Oil creeps along a fan's shaft toward the rotor. Design the seal that closes the bearing tube's front end, throws nothing out and never touches the rotor.

Measure from the tube's end face, positive into the tube. The tube is PBT-GF30, 10.6 mm outside. Its bore is 8.5 mm to a depth of 1.1, then narrows to 8.0 at 1.4. The bronze sleeve begins at 1.8 and must not be pressed on. The rotor has a nose 4.6 mm across whose tip reaches to 1.0; behind the nose, a 7 mm boss ends at -1.6. Over its life the rotor moves 0.6 mm inward, and it can be pulled 0.35 mm outward.

The stator core, bore 11 mm, slides over the tube after the seal is in. No screws. Air to 50 °C, 1,500 rpm, 200,000 seals a year.

The seal is moulded in PBT-GF30 so that it can be welded to the tube, which closes the joint all round.

A flange 0.8 mm thick stops on the tube's end. That sets the depth and keeps the inner end 0.2 mm clear of the sleeve. At 10.4 mm across, the flange lets the stator core pass. The boss has 0.8 mm in front of it when new and 0.2 mm after full wear.

Behind the flange, a band 8.7 mm across and 0.7 mm long melts into the 8.5 mm bore. The 7.9 mm pilot beyond it enters the 8.0 mm bore and shuts the melt in.

The 5.2 mm bore clears the nose by 0.3 mm a side. A lip 0.6 mm high surrounds it, with a gutter outside that opens to 6.6 mm. The nose's tip stands 0.4 mm past the lip, and still 0.05 mm with the rotor pulled out, so oil flung off it lands in the gutter.

The model, in CadQuery:

```python
"""Oil seal. It is welded down until its flange meets the tube's end, clear of the sleeve; its pilot shuts the melt in.
Behind its lip a gutter catches the oil that the hub's nose throws off.
z runs into the tube from the flange's outer face, which lies 0.8 mm in front of the tube's end"""

import cadquery as cq

GLUE = 0.05
WELD, WELD_L = 0.2, 0.7  # what an ultrasonic shear weld melts off the diameter, and over what length
SLEEVE_D = 8
SEAL_D, SEAL_H, SEAL_T, SEAL_BORE, SEAL_HOLLOW, SEAL_LIP = 10.4, 2.4, 0.8, 5.2, 6.6, 0.6
WELD_BORE = 8.5


def turned(*corners):
    """A body of revolution about z, from the (r, z) corners of its half section."""
    return cq.Workplane("XZ").polyline(corners).close().revolve(360, (0, 0, 0), (0, 1, 0))


bore, hollow, band, pilot = SEAL_BORE / 2, SEAL_HOLLOW / 2, (WELD_BORE + WELD) / 2, SLEEVE_D / 2 - GLUE

result = turned((bore, 0), (SEAL_D / 2, 0), (SEAL_D / 2, SEAL_T), (band, SEAL_T), (band, SEAL_T + WELD_L), (pilot, SEAL_T + WELD_L + 0.2),
                (pilot, SEAL_H), (hollow, SEAL_H), (hollow - 0.05, SEAL_T), (bore + 0.15, SEAL_T + SEAL_LIP), (bore, SEAL_T + SEAL_LIP))
```
